This part closes the front of a small planetary gearbox, carries its output shaft and bolts the whole unit to a machine plate; all stations are from the plate's face. The plate has a 22 mm through hole for a 2 mm high pilot, and four M3 screws on a 28 mm circle at 45 degrees; behind, a 36 mm ring gear begins at 7 mm, with 22.5 mm across its tooth tips and four M2.5 threads on a 28 mm circle at 0, 90, 180 and 270 degrees, and the first 4.5 mm of its bore are free. The shaft's two 8 x 19 x 6 mm bearings lie from 2 mm ahead to 4 mm behind and from 5 to 11 mm behind, and it brings 100 N across at 10 mm ahead, 50 N inward and 5 Nm, in 10,000 units a year.

The plate, both bearings and the ring must share one axis, so nearly every round face is a fit. A casting would still need all of them turned. I turn the cap from 6061-T6 bar, with pilot, bearing seats and spigot in one chucking.

The pilot is 21.96 mm and the rear spigot 22.46 mm, each 0.04 mm under its hole. The spigot runs 4 mm into the ring and carries the rear bearing. The seats are 18.995 mm. A 1 mm shoulder with a 17 mm bore stands between them and takes the 50 N from the front bearing's outer ring.

The screws into the ring must not touch the plate. Their heads sit in pockets 4.5 mm deep, open at the rim, which leave 2.5 mm of metal beneath. The M3 threads run through the full 7 mm between the pockets. At 5 Nm each of those screws holds 5,000 / (14 × 4) = 89 N by friction.

The model, in FreeCAD:

```python
"""Output cap. Z = 0 is the mounting face, on the plate. Z points ahead, so stations behind it are negative."""

import math
import FreeCAD as App
import Part
from FreeCAD import Vector

PILOT_D, PILOT_H = 22.0, 2.0  # NEMA 17 pilot: its hole in the plate, and its height
SPIGOT_PLAY = 0.04  # off the diameter of each pilot and spigot
EDGE = 0.3
M3, M25, M16 = 3.0, 2.5, 1.6
CLEARANCE = {M3: 3.4, M25: 2.7, M16: 1.8}
RING_TIP_D = 22.5
GEARBOX_D = 36.0
CAP_T = 7.0
MOUNT_CIRCLE, MOUNT_MOUTH = 28.0, 3.3  # four countersunk M3 mounting holes; the four cap screws lie between them
POCKET_W, POCKET_DEPTH, POCKET_FLARE = 5.2, 4.5, 0.6
CAP_SPIGOT_H = 4.0
SPIGOT_D = RING_TIP_D - SPIGOT_PLAY
CAP_SHOULDER_D = 17.0  # between the bearings
OUTPUT_BEARING = (8.0, 19.0, 6.0, 11.5)  # 698-2RS: bore, outside, width, inner ring
CAP_SEAT_D = OUTPUT_BEARING[1] - 0.005  # K7; the shaft is j5 in the inner rings
CAP_REAR = CAP_T + CAP_SPIGOT_H


def polar(radius, angle):
    return radius * math.cos(math.radians(angle)), radius * math.sin(math.radians(angle))


def ring_of(diameter, count, start=0.0):
    return [polar(diameter / 2, start + k * 360 / count) for k in range(count)]


MOUNT_SPOTS, CAP_SCREW_SPOTS = ring_of(MOUNT_CIRCLE, 4, 45), ring_of(MOUNT_CIRCLE, 4)


def turned(profile):
    """A half section of (radius, height) points, ready to revolve about Z."""
    points = [Vector(r, 0, z) for r, z in profile]
    return Part.Face(Part.makePolygon(points + points[:1]))


rim, pilot, spigot = GEARBOX_D / 2, (PILOT_D - SPIGOT_PLAY) / 2, SPIGOT_D / 2
seat, shoulder, width = CAP_SEAT_D / 2, CAP_SHOULDER_D / 2, OUTPUT_BEARING[2]
body = turned([
    (seat + EDGE, PILOT_H), (pilot - EDGE, PILOT_H), (pilot, PILOT_H - EDGE), (pilot, 0), (rim - EDGE, 0), (rim, -EDGE),
    (rim, EDGE - CAP_T), (rim - EDGE, -CAP_T), (spigot, -CAP_T), (spigot, EDGE - CAP_REAR), (spigot - EDGE, -CAP_REAR),
    (seat + EDGE, -CAP_REAR), (seat, EDGE - CAP_REAR), (seat, width - CAP_REAR), (shoulder, width - CAP_REAR),
    (shoulder, PILOT_H - width), (seat, PILOT_H - width), (seat, PILOT_H - EDGE),
]).revolve(Vector(0, 0, 0), Vector(0, 0, 1), 360)

# screw pockets, open and flared at the rim
centre = MOUNT_CIRCLE / 2
half, reach = POCKET_W / 2, rim - centre
# the flare runs on past the rim at the same slope
flare = [(0, half), (reach - 2 * POCKET_FLARE, half), (reach + 2 * POCKET_FLARE, half + 2 * POCKET_FLARE)]
sides = Part.makePolygon(
    [Vector(centre + x, -y, 0) for x, y in flare] + [Vector(centre + x, y, 0) for x, y in flare[::-1]])
end = Part.Arc(Vector(centre, half, 0), Vector(centre - half, 0, 0), Vector(centre, -half, 0)).toShape()
pocket = Part.Face(Part.Wire(sides.Edges + [end])).extrude(Vector(0, 0, -POCKET_DEPTH))
cuts = [pocket.rotated(Vector(0, 0, 0), Vector(0, 0, 1), k * 90) for k in range(4)]

down = Vector(0, 0, -1)
for x, y in CAP_SCREW_SPOTS:
    cuts.append(Part.makeCylinder(CLEARANCE[M25] / 2, CAP_T, Vector(x, y, 0), down))
for x, y in MOUNT_SPOTS:
    cuts.append(Part.makeCylinder(M3 / 2, CAP_T, Vector(x, y, 0), down))
    # 90 degree countersink, as deep as it is wide on each side
    cuts.append(Part.makeCone(MOUNT_MOUTH / 2, M3 / 2, (MOUNT_MOUTH - M3) / 2, Vector(x, y, 0), down))

result = body
for tool in cuts:
    result = result.cut(tool)
Part.show(result)
```
